Twelve motor coils have to be joined as three phases of four in series with a common star point, on one piece that lies across the stator's end and is then cast in resin. Round the motor's axis, counted anticlockwise from the lead exits as seen from the shaft end, the coils' middles lie every 30 degrees starting at 165; each sends up two 0.63 mm wires at radius 16.5 mm, 7 degrees either side of its middle, and has a locating peg 1.5 mm wide that starts at radius 24.04 mm and stands 0.4 mm higher than the wires. The resin ring is 29.2 mm inside and 50.2 mm outside, three 0.5 mm² supply cores arrive from behind and are soldered after casting, in wells that the resin leaves over their holes, currents are 3.8 A steady and 11 A peak on a 230 V supply, and 20,000 are needed a year.

Joining 24 wire ends by hand with sleeves would be slow and easy to get wrong. An etched board in high-temperature FR4 fixes every connection: one copper layer for each phase and a fourth for the star point.

The ring is 49.4 mm outside and 30 mm inside, so resin covers both edges by 0.4 mm. It is 1.6 mm thick. The coil holes are 1.1 mm, which lets a 0.63 mm wire find its way in, and 0.9 mm of board remains between them and the bore. Three 1.3 mm holes for the supply cores lie further out, at 21.4 mm radius, beside the first three coils.

Twelve notches, open at the rim and 1.8 mm wide, drop over the pegs with 0.15 mm each side. They centre the board before the wires reach their holes.

CAD program (build123d, mm):

```python
"""Connection board. z = 0 is its rear face, where the supply cores arrive; the coils lie on the +z side, and x points to the lead exits."""

import math
from build123d import *

TEETH, FIRST_TOOTH = 12, 165
PEG_X = (24.03, 24.87)
PEG_W = 1.5
PEG_PLAY = 0.3
COIL_END_AT = (16.35, 2)
STAR_BOARD_D, STAR_BOARD_BORE, STAR_BOARD_T = 49.4, 30, 1.6
PHASE_PAD_R = 21.4


def polar(r, angle):
    return r * math.cos(math.radians(angle)), r * math.sin(math.radians(angle))


TOOTH_AT = [FIRST_TOOTH + 360 / TEETH * k for k in range(TEETH)]
COIL_END_ANGLE = math.degrees(math.atan2(*COIL_END_AT[::-1]))
COIL_PADS = [[polar(math.hypot(*COIL_END_AT), at + way * COIL_END_ANGLE) for way in (-1, 1)] for at in TOOTH_AT]
PHASE_PADS = [polar(PHASE_PAD_R, at - COIL_END_ANGLE) for at in TOOTH_AT[:3]]
COIL_PAD_HOLE, PHASE_PAD_HOLE = 1.1, 1.3

with BuildPart() as board:
    with BuildSketch():
        Circle(STAR_BOARD_D / 2)
        Circle(STAR_BOARD_BORE / 2, mode=Mode.SUBTRACT)
        with PolarLocations(PEG_X[0] - PEG_PLAY / 2, TEETH, FIRST_TOOTH):
            RectangleRounded(PEG_W, PEG_W + PEG_PLAY, 0.5, align=(Align.MIN, Align.CENTER), mode=Mode.SUBTRACT)
        with Locations([pad for pair in COIL_PADS for pad in pair]):
            Circle(COIL_PAD_HOLE / 2, mode=Mode.SUBTRACT)
        with Locations(PHASE_PADS):
            Circle(PHASE_PAD_HOLE / 2, mode=Mode.SUBTRACT)
    extrude(amount=STAR_BOARD_T)

result = board.part
```
